Landing legs of a drone plug into this part under each corner of the body and must come out without tools. Take the point where the leg's axis meets the body's flat underside as datum: the leg, a 16 mm carbon tube, runs down and outward at 21° from vertical, and M4 screws come from above at 11.5 mm inward and 1.5 mm outward, each ±5 mm to the side, reaching 7 mm below the underside. A bought cam lever on an M4 bolt supplies the squeeze. The foot, which touches the ground 131 mm outward and 358 mm down, takes 320 N upward in a hard landing, on wet or muddy ground; 400 a year.

A slit clamp suits a cam lever, since it needs only a small closing movement. The socket is milled from 6061-T6 and anodised. A 16.05 mm bore, 22 mm deep, ends in a shoulder that sets the leg's length. The wall round it is about 2.5 mm.

A 1.5 mm saw cut opens the outer side between two jaws, and the cam bolt crosses them 6 mm above the mouth. The cut is drawn for an 80 mm disc, centred 41 mm outward from the leg's axis and 5 mm below the mouth, and dies out before the top, so the upper end stays a closed ring. A 50 mm disc could slit the bore to nearly the same height, but its centre would lie only 6.5 mm outside the jaws, and a stock 50 mm saw has a 13 mm bore, so its clamping collar would strike them. The 80 mm disc leaves 22 mm for the collar.

The foot's load tries to peel the inner side off the body. A heel reaches 19 mm inward there and gives the inner screws blind threads 8.5 mm deep. The outer two holes run into the bore at the tube's end.

On slick ground the leg brings 38 N m, at least 1.7 kN over the 22 mm depth. The slit mouth is what a drop test should watch.

The part in build123d (millimetres):

```python
"""Leg socket. The origin is the middle of its mouth, with z up along the leg and x outward.

The brief's datum lies at z = 30. LEG_X and SOCKET_SCREWS count outward from the middle of the drone.
"""

import functools
import math
from build123d import *

CLEAR = {2: 2.4, 2.5: 2.9, 3: 3.4, 4: 4.5, 6: 6.6}  # clearance holes
PITCH = {2: 0.4, 2.5: 0.45, 3: 0.5, 4: 0.7, 5: 0.8, 6: 1}
RUN_OUT = 2
LEAD_IN = 0.4
SOCKET_SCREWS = [(x, y) for x in (118.5, 131.5) for y in (-5, 5)]  # M4
LEG_X = 130
LEG_SPLAY = 21
LEG_D = 16
LEG_PLAY = 0.05
SOCKET_L, SOCKET_D, SOCKET_DEPTH, SOCKET_HEEL, SOCKET_HEEL_R, GUSSET, SOCKET_THREAD = 30, 21, 22, -18, 5.2, (22, 16), 8.5
JAW_X, JAW_HALF, JAW_H, JAW_BLEND, BOLT_AT, SAW_D, SAW_AT, SAW_W = 19.5, 5, 12, 3.1, (15, 6), 80, (41, -5), 1.5  # the saw's collar has 22 mm to the jaws
CUT = Mode.SUBTRACT
FRONT = Plane.XZ
BELLY = Plane(Pos(0, 0, SOCKET_L) * Rot(0, LEG_SPLAY, 0))  # the body's flat underside, tilted as the upright leg sees it


def discs(d, at=((0, 0),)):
    with BuildSketch() as s:
        with Locations(*at):
            Circle(d / 2)
    return s.sketch


def outline(points, r=0):
    """A polygon. r rounds all corners; a third number in a point rounds that one."""
    if sum(p[0] * q[1] - q[0] * p[1] for p, q in zip(points, [*points[1:], points[0]])) < 0:
        points = points[::-1]
    with BuildSketch() as s:
        Polygon(*[p[:2] for p in points], align=None)
        for p in points:
            if radius := p[2] if len(p) > 2 else r:
                fillet(s.vertices().sort_by_distance((*p[:2], 0))[0], radius)
    return s.sketch


def blend(builder, spots, r):
    for spot in spots:
        fillet(builder.vertices().sort_by_distance((*spot, 0))[0], r)


def layer(sketch, z0, z1, mode=Mode.ADD, plane=Plane.XY):
    """Extrudes a sketch between two heights over a plane."""
    extrude((plane.offset(z0) * sketch).faces(), amount=z1 - z0, dir=plane.z_dir, mode=mode)


def drill(d, z0, z1, at=((0, 0),), plane=Plane.XY):
    layer(discs(d, at), z0, z1, CUT, plane)


def tap(d, z, depth, at=((0, 0),), plane=Plane.XY):
    """A blind thread from height z, downward if depth is negative, and the core hole beyond it."""
    drill(d, z, z + depth, at, plane)
    drill(d - PITCH[d], z, z + depth + math.copysign(RUN_OUT, depth), at, plane)


def lead_in(d, z, way, at=((0, 0),), plane=Plane.XY, size=LEAD_IN):
    """Chamfers the mouth of a hole that goes up (1) or down (-1) from height z."""
    with Locations(*[plane.location * Pos(x, y, z) * Rot(90 - 90 * way, 0, 0) for x, y in at]):
        Cone(d / 2 + size, d / 2 - size, 2 * size, align=(Align.CENTER, Align.CENTER, Align.MIN), mode=CUT)


SOCKET_HOLES = [(x - LEG_X, y) for x, y in SOCKET_SCREWS]


@functools.cache
def leg_socket_blank():
    """The socket before it is slit."""
    r = SOCKET_D / 2
    with BuildSketch() as plan:
        Circle(r)
        add(outline([(0, -JAW_HALF), (JAW_X, -JAW_HALF), (JAW_X, JAW_HALF), (0, JAW_HALF)]))
        blend(plan, [(r - 1, -JAW_HALF), (r - 1, JAW_HALF)], JAW_BLEND)
    with BuildPart() as p:
        layer(outline([(0, -r), (0, r), (SOCKET_HEEL, r, SOCKET_HEEL_R), (SOCKET_HEEL, -r, SOCKET_HEEL_R)]), GUSSET[1], 2 * SOCKET_L)
        layer(outline([(SOCKET_HEEL, GUSSET[0]), (-r, GUSSET[1]), (-r, 0), (SOCKET_HEEL, 0)]), -r, r, CUT, FRONT)
        layer(plan.sketch, 0, 2 * SOCKET_L)
        layer(outline([(JAW_X + 1, JAW_H), (r + 1, JAW_H, JAW_BLEND), (r + 1, 3 * SOCKET_L), (JAW_X + 1, 3 * SOCKET_L)]), -r, r, CUT, FRONT)
        split(bisect_by=BELLY, keep=Keep.BOTTOM)
        drill(LEG_D + LEG_PLAY, 0, SOCKET_DEPTH)
        lead_in(LEG_D + LEG_PLAY, 0, 1)
        drill(CLEAR[4], -r, r, [BOLT_AT], FRONT)
        tap(4, 0, -SOCKET_THREAD, SOCKET_HOLES[:2], BELLY)
        drill(4, -SOCKET_THREAD - 2, 0, SOCKET_HOLES[2:], BELLY)
    return p.part


with BuildPart() as p:
    add(leg_socket_blank())
    drill(SAW_D, -SAW_W / 2, SAW_W / 2, [SAW_AT], FRONT)

result = p.part
```
